A wheeled leg hangs under a 60 mm square cross tube of a welding table. Two of these parts, one on each side, hold the leg upright.

Datum: the leg's axis at the cross tube's centre height, outward positive.

- The leg's sleeve is 60 square and starts 30 below the datum, against the tube.
- On one side of the tube, a 60 square stub tube is welded on at −100, centred on the tube's height.
- A beam crosses at +50. Its welded lips are 91 wide and reach 1 below the datum.
- The tube's end flange begins at +190.
- The tube is hollow, with 4 mm walls. Each bolt passes through a spacer 20 across, welded into the tube 5 below the datum and flush with both sides, which takes the clamping force.
- A push of 200 N at the wheel, 1,060 below, may come from any direction.
- One pattern should serve both sides; 2,400 a year.

The push makes 200 x 1.06 = 212 Nm at the tube. Along the tube, a wide plate resists it. Across the tube, the two plates work as a pair 65 apart, with 212 / 0.065 = 3.3 kN each.

The plate is 5 mm S235, laser-cut, 320 wide and 193 high. It is welded to the sleeve and held to the tube by three M12 bolts at −158, −35 and +120. At 80 Nm a bolt clamps with 33 kN, so friction of 0.15 holds about 5 kN at each.

The inner wing passes under the stub and ends in a lug with its own bolt. A notch leaves 7 around the stub for its weld. A second notch, 104 wide, clears the beam's lips. The plate on the stubless side has the same notches, so there is one pattern. Two three-cornered windows lighten it.

CAD program (build123d, mm):

```python
"""Gusset. Origin on the leg's axis at the height of the cross tube's; +x is outward. The inner wing passes under the stub and is bolted behind it."""

from build123d import *

CLEAR_M12 = 13.5
TUBE = 60
SHEET = 5
BEAM_PITCH = 600
STUB_Y = 450
LEG_Y = 550
GUSSET_REACH, GUSSET_DEPTH, GUSSET_TOP = 140, 178, 15
GUSSET_LUG = 180  # the inner wing ends in a lug with a bolt of its own
GUSSET_BOLTS, GUSSET_BOLT_DROP = (-158, -35, 120), 5
GUSSET_NOTCH, GUSSET_NOTCH_DROP = 104, 8  # clears the beam's lips and their welds
GUSSET_STRUT, BEAD_ROOM = 11, 7
GUSSET_EYE, GUSSET_EYE_AT = 34, (68, -66)

under, stub, gap = -TUBE / 2 - BEAD_ROOM, STUB_Y - LEG_Y, TUBE / 2 + BEAD_ROOM
toe, tip = (-TUBE / 2, -GUSSET_DEPTH), (-GUSSET_LUG, -GUSSET_TOP)
with BuildSketch() as windows:
    Polygon(tip, toe, (toe[0], tip[1]), align=None)
    split(bisect_by=Plane.XZ.offset(-under))
    offset(amount=-GUSSET_STRUT)
    with Locations(GUSSET_EYE_AT):
        RegularPolygon(GUSSET_EYE, 3, rotation=-90)
    fillet(windows.vertices(), SHEET / 2)
with BuildPart() as gusset:
    with BuildSketch() as outline:
        Polygon(tip, toe, (TUBE / 2, -GUSSET_DEPTH), (GUSSET_REACH, under), (GUSSET_REACH, GUSSET_TOP), (tip[0], GUSSET_TOP), align=None)
        with Locations((stub, 0)):
            Rectangle(2 * gap, 2 * gap, mode=Mode.SUBTRACT)
        with Locations((BEAM_PITCH - LEG_Y, -GUSSET_NOTCH_DROP)):
            Rectangle(GUSSET_NOTCH, TUBE, align=(Align.CENTER, Align.MIN), mode=Mode.SUBTRACT)
        fillet(outline.vertices(), SHEET)
        add(windows.sketch, mode=Mode.SUBTRACT)
    extrude(amount=SHEET / 2, both=True)
    with Locations([(x, -GUSSET_BOLT_DROP) for x in GUSSET_BOLTS]):
        Hole(CLEAR_M12 / 2)

result = gusset.part
```
